The frame is the whole structure of a palm-sized FPV quadcopter that gets flown into walls at 3 m/s; 50,000 are needed a year. From the craft's centre at the height of the motors' mounting faces, four motors sit at x and y ±26.5 mm, each on three M1.4 screws on a 6.6 mm circle round a shaft end and clip, 2 mm across, that turn up to 1.1 mm below the mounting face, and their 40 mm propellers, with tips 9.4 to 11.3 mm up, must stay out of a flat wall's reach; a flight board has its mid-plane 12.65 mm up on four rubber grommets (4.9 mm outside, 2.8 mm bore, 3.7 mm high), 18 mm from the centre on the x and y axes, under 1.4 mm self-tapping screws. It also holds two battery sticks, each 12 x 7 mm in section and 51 mm long without its plug, which slide out at the tail, may fly singly, and together push forward with 12 N in a crash.

Repeated wall hits call for a material that bends and returns, and the volume pays for a mould, so everything is one PP moulding, made without slides.

Each propeller runs in a ring with a 42.8 mm bore, which leaves 1.4 mm at the tips; the lip at 22.65 mm radius meets the wall first. Four struts, 2.3 x 1 mm, carry each 10 mm motor pad 5.5 mm below its ring. Arches join the rings and carry 2.8 mm posts with 1.15 mm pilot holes; the shoulder under each post squeezes its grommet by 0.4 mm.

The batteries stand on edge under the rings, in a cage 15.9 mm wide with a 1 mm divider. Hooked pegs outside the rails take sponge sleeves that press each stick on the divider, so one alone stays put. A plate under the front arch stops them. Its braced joint, 1.1 x 3.3 mm, sees 12 × 3.1 / 2.0 = 19 MPa, under PP's yield of about 30 MPa.

The part in CadQuery (millimetres):

```python
"""Frame. The origin lies at the craft's centre on the cage's underside, 7.5 mm below the motors' mounting faces; the nose points along +x."""

import math
import cadquery as cq

ARM = 26.5  # half the distance between neighbouring rotors
CORNERS = [(1, 1), (1, -1), (-1, -1), (-1, 1)]  # front left, front right, rear right, rear left
DUCT_LOW, DUCT_TOP, FRAME_PARTING = 13, 18.5, 17.7
DUCT_BORE_R, DUCT_WALL, DUCT_LIP_R, DUCT_LEAN = 21.4, 0.75, 22.65, 0.1
PAD_D, PAD_LOW, PAD_TOP, PAD_HOLE = 10, 6.2, 7.5, 3
MOTOR_PCD = 6.6
MOTOR_SCREW = 1.4
SCREW_CLEAR = 1.6
STRUT_W, STRUT_T, STRUT_KNEE, STRUT_HEEL, STRUT_BEND, BLEND = 2.3, 1, 8.3, 18.3, 3, 1.1
EJECTOR_AT, EJECTOR_D, EJECTOR_DEPTH = 19.5, 1.3, 0.1  # the round mark on each strut's landing
STRUT_LOW = PAD_TOP - STRUT_T
STRUT_ANGLES = (53, -60, 150, -156)  # from the outward diagonal, the same way round in every duct
BRIDGE_AT, BRIDGE_R, BRIDGE_W, RIB_LOW, RIB_W = 26.3, 4.9, 1.3, 15, 1.1
BOARD_PITCH = 25.5  # whoop board mount, set as a diamond
POST_AT = BOARD_PITCH / math.sqrt(2)
POST_BOSS_D, POST_BOSS_LOW = 5.8, 17.2
POST_D, POST_TOP, PILOT = 2.8, 21.8, 1.15
PACK_W = 7
CAGE_WALL, CAGE_FLOOR, CAGE_FOOT, CAGE_HEAD, CAGE_HEAD_W, CAGE_BAR, CAGE_TAPER, STRAP_W = 1.2, 0.7, 6, 12.3, 4.8, 1.8, 0.035, 4.5
DIVIDER_T, DIVIDER_H = 1, 6.5  # a wall between the packs, so that each is gripped alone
CAGE_IN = 2 * PACK_W + DIVIDER_T + 0.9  # the packs slide in between the legs, under the ducts' lower edges
NOSE_AT, NOSE_W, NOSE_T, NOSE_LOW, NOSE_TOP = 23, 6.4, 1.2, 9.7, 14.3  # the stop that takes the packs in a crash and sets the balance
PEG_W, PEG_T, PEG_TOP, PEG_HOOK, PEG_HEAD = 7, 1.2, 7.8, 1, 1.5  # a hooked peg outside each rail carries a sleeve of sponge tube
PEG_Y = CAGE_IN / 2 + CAGE_WALL + PEG_T / 2 - 0.1
DRAFT = 0.7


def duct_place(sx, sy):
    """A rotor's axis, with x along the outward diagonal."""
    return cq.Location((sx * ARM, sy * ARM, 0), (0, 0, math.degrees(math.atan2(sy, sx))))


def strut_line(rise):
    """A strut's underside from the pad to the duct, lifted by rise."""
    shift = rise * math.tan(math.atan2(DUCT_LOW - STRUT_LOW, STRUT_HEEL - STRUT_KNEE) / 2)
    return [(PAD_D / 2 - 1, STRUT_LOW + rise), (STRUT_KNEE - shift, STRUT_LOW + rise), (STRUT_HEEL - shift, DUCT_LOW + rise), (DUCT_BORE_R + 0.3, DUCT_LOW + rise)]


def make_strut():
    """With rounded bends, a blend up the duct's wall and the ejector's mark."""
    under, (*top, (r, z)) = strut_line(0), strut_line(STRUT_T)
    start, half = r - 0.2 - BLEND, math.sqrt(0.5)
    profile = (
        cq.Workplane("XZ", origin=(0, STRUT_W / 2, 0))
        .moveTo(start, z)
        .threePointArc((start + BLEND * half, z + BLEND * (1 - half)), (r - 0.2, z + BLEND))
        .lineTo(r, z + BLEND)
    )
    for point in [*reversed(under), *top]:
        profile = profile.lineTo(*point)
    bends = cq.selectors.BoxSelector((STRUT_KNEE - 1, -STRUT_W, 0), (STRUT_HEEL + 0.5, STRUT_W, DUCT_TOP))
    mark = cq.Workplane(origin=(EJECTOR_AT, 0, z - EJECTOR_DEPTH)).circle(EJECTOR_D / 2).extrude(2 * EJECTOR_DEPTH)
    return profile.close().extrude(STRUT_W).edges("|Y").edges(bends).fillet(STRUT_BEND).cut(mark)


def make_duct():
    outer, strut = DUCT_BORE_R + DUCT_WALL, make_strut()
    duct = (
        cq.Workplane("XZ")
        .polyline([(DUCT_BORE_R, DUCT_LOW), (outer, DUCT_LOW), (outer + DUCT_LEAN, FRAME_PARTING - 0.7), (DUCT_LIP_R, FRAME_PARTING),
                   (DUCT_LIP_R - 0.05, DUCT_TOP - 0.2), (DUCT_LIP_R - 0.25, DUCT_TOP), (DUCT_BORE_R + 0.45, DUCT_TOP),
                   (DUCT_BORE_R + DUCT_LEAN, FRAME_PARTING - 0.3)])
        .close()
        .revolve(360, (0, 0, 0), (0, 1, 0))
    )
    roots = cq.Workplane(origin=(0, 0, STRUT_LOW)).circle(PAD_D / 2).extrude(STRUT_T)
    root = cq.Workplane(origin=(0, 0, STRUT_LOW)).box(PAD_D / 2 + 1.5 * BLEND, STRUT_W, STRUT_T, centered=(False, True, False))
    for angle in STRUT_ANGLES:
        duct = duct.union(strut.rotate((0, 0, 0), (0, 0, 1), angle))
        roots = roots.union(root.rotate((0, 0, 0), (0, 0, 1), angle))

    def is_root_corner(edge):
        corner = edge.Center()
        return abs(math.hypot(corner.x, corner.y) - PAD_D / 2) < 0.01 and abs(corner.y) > 0.01

    roots = roots.edges("|Z").filter(is_root_corner).fillet(BLEND)
    pad = cq.Workplane(origin=(0, 0, PAD_LOW)).circle(PAD_D / 2).extrude(PAD_TOP - PAD_LOW)
    holes = (
        cq.Workplane()
        .circle(PAD_HOLE / 2)
        .polarArray(MOTOR_PCD / 2, 0, 360, 3)
        .circle(SCREW_CLEAR / 2)
        .extrude(DUCT_LOW)
    )
    return duct.union(roots).union(pad).cut(holes)


def make_bridge():
    """The arch between two ducts, with the ribs that carry a board post."""
    ducts = [(ARM, ARM), (ARM, -ARM)]
    middle, height = BRIDGE_AT + BRIDGE_R, DUCT_TOP - 0.3 - RIB_LOW
    base = cq.Workplane(origin=(0, 0, RIB_LOW))
    inner_corners = cq.selectors.BoxSelector((0, -ARM / 2, 0), (middle, ARM / 2, DUCT_TOP))
    arch = (
        base.moveTo(middle, 0).circle(BRIDGE_R + BRIDGE_W).extrude(height)
        .union(cq.Workplane(origin=(0, 0, RIB_LOW)).pushPoints(ducts).circle(DUCT_BORE_R + DUCT_WALL).extrude(height))
        .edges("|Z").edges(inner_corners).fillet(2 * BLEND)
        .cut(cq.Workplane(origin=(middle, 0, RIB_LOW)).circle(BRIDGE_R).extrude(height))
        .intersect(
            cq.Workplane(origin=(BRIDGE_AT - 2 * BLEND - 1, 0, RIB_LOW))
            .box(BRIDGE_R + 2 * BLEND, 2 * (BRIDGE_R + BRIDGE_W), height, centered=(False, True, False))
        )
    )
    cross_rib = cq.Workplane(origin=(POST_AT, 0, RIB_LOW)).box(RIB_W, 13, FRAME_PARTING - RIB_LOW + 0.1, centered=(True, True, False))
    rib_length = BRIDGE_AT - POST_AT - 0.02
    rib = (  # the rib's end shows under the arch
        cq.Workplane(origin=(POST_AT + rib_length / 2, 0, FRAME_PARTING + 0.1))
        .rect(rib_length, RIB_W + 0.09)
        .extrude(NOSE_TOP - FRAME_PARTING - 0.1, taper=DRAFT)
    )
    post = (
        cq.Workplane("XZ", origin=(POST_AT, 0, 0))
        .polyline([(0, RIB_LOW), (POST_D / 2, RIB_LOW), (POST_D / 2, POST_BOSS_LOW), (POST_BOSS_D / 2, POST_BOSS_LOW),
                   (POST_BOSS_D / 2, DUCT_TOP), (POST_D / 2, DUCT_TOP), (POST_D / 2 - 0.04, POST_TOP), (0, POST_TOP)])
        .close()
        .revolve(360, (0, 0, 0), (0, 1, 0))
    )
    pilot = (
        cq.Workplane("XZ", origin=(POST_AT, 0, 0))
        .polyline([(0, 0), (PILOT / 2, 0), (PILOT / 2, POST_TOP - 0.3), (MOTOR_SCREW / 2 + 0.05, POST_TOP), (0, POST_TOP)])
        .close()
        .revolve(360, (0, 0, 0), (0, 1, 0))
    )
    return (
        arch.union(cross_rib)
        .union(rib)
        .cut(cq.Workplane().pushPoints(ducts).circle(DUCT_BORE_R + 0.55).extrude(DUCT_TOP))
        .union(post)
        .cut(pilot)
    )


def peg_profile():
    """A peg seen from the nose. It leans outward by the draft, since the core forms its outer face and the hook's underside."""
    inner, outer, lean = PEG_Y - PEG_T / 2, PEG_Y + PEG_T / 2, PEG_TOP * math.tan(math.radians(DRAFT))
    return [(inner, 0), (outer, 0), (outer + lean, PEG_TOP), (outer + PEG_HOOK, PEG_TOP), (outer + PEG_HOOK, PEG_TOP + 0.6),
            (outer - 0.3, PEG_TOP + PEG_HEAD), (inner + 1.2 * lean, PEG_TOP + PEG_HEAD)]


def make_pack_stop():
    """A plate under the front rib, braced to the arch."""
    plate = cq.Workplane(origin=(0, 0, NOSE_TOP)).rect(NOSE_T, NOSE_W).extrude(NOSE_LOW - NOSE_TOP, taper=DRAFT)
    side = (
        cq.Workplane("XZ", origin=(0, RIB_W, 0))
        .polyline([(0, NOSE_LOW), (NOSE_T / 3, NOSE_LOW), (BRIDGE_AT - NOSE_AT - NOSE_T / 2, NOSE_TOP), (0, NOSE_TOP)])
        .close()
        .extrude(2 * RIB_W)
    )
    brace = (
        cq.Workplane(origin=(0, 0, NOSE_TOP))
        .rect(2 * (BRIDGE_AT - NOSE_AT), RIB_W)
        .extrude(NOSE_LOW - NOSE_TOP, taper=DRAFT)
        .intersect(side)
    )
    return plate.union(brace)


def make_cage():
    """Four slanted legs that hang from the ducts, two rails with their pegs, two straps under the packs and the divider on them."""
    def leg_section(x, width, z):
        lean = CAGE_TAPER * width
        return cq.Wire.makePolygon(
            [cq.Vector(x, CAGE_IN / 2, z), cq.Vector(x + width, CAGE_IN / 2 + lean, z),
             cq.Vector(x + width, CAGE_IN / 2 + CAGE_WALL - lean, z), cq.Vector(x, CAGE_IN / 2 + CAGE_WALL, z)],
            close=True,
        )

    leg = cq.Solid.makeLoft([leg_section(CAGE_FOOT, CAGE_BAR, 0), leg_section(CAGE_HEAD, CAGE_HEAD_W, FRAME_PARTING + 0.1)], True)
    legs = (
        cq.Workplane(obj=leg)
        .cut(cq.Workplane(origin=(ARM, ARM, 0)).circle(DUCT_BORE_R + 0.35).extrude(DUCT_TOP))
        .mirror("YZ", union=True)
    )
    rail = CAGE_FOOT + (CAGE_HEAD - CAGE_FOOT) * CAGE_BAR / (FRAME_PARTING + 0.1)
    bar = (
        cq.Workplane("XZ", origin=(0, CAGE_IN / 2 + CAGE_WALL, 0))
        .polyline([(-CAGE_FOOT, 0), (CAGE_FOOT, 0), (rail, CAGE_BAR), (-rail, CAGE_BAR)])
        .close()
        .extrude(CAGE_WALL)
    )
    peg = (
        cq.Workplane()
        .rect(PEG_W, 4 * PEG_Y)
        .extrude(PEG_TOP + PEG_HEAD, taper=DRAFT)
        .intersect(cq.Workplane("YZ", origin=(-PEG_W, 0, 0)).polyline(peg_profile()).close().extrude(2 * PEG_W))
    )
    straps = (
        cq.Workplane()
        .pushPoints([(STRAP_W / 2 - CAGE_FOOT, 0), (CAGE_FOOT - STRAP_W / 2, 0)])
        .rect(STRAP_W, CAGE_IN + CAGE_WALL)
        .extrude(CAGE_FLOOR)
    )
    divider = cq.Workplane().slot2D(2 * CAGE_FOOT, DIVIDER_T).extrude(DIVIDER_H, taper=DRAFT)
    return legs.union(bar).union(peg).mirror("XZ", union=True).union(straps).union(divider)


def make_frame():
    duct, bridge, frame = make_duct(), make_bridge(), make_cage()
    for corner in CORNERS:
        frame = frame.union(cq.Workplane(obj=duct.val().moved(duct_place(*corner))))
    for angle in (0, 90, 180, 270):
        frame = frame.union(bridge.rotate((0, 0, 0), (0, 0, 1), angle))
    return frame.union(make_pack_stop().translate((NOSE_AT + NOSE_T / 2, 0, 0)))


result = make_frame()
```
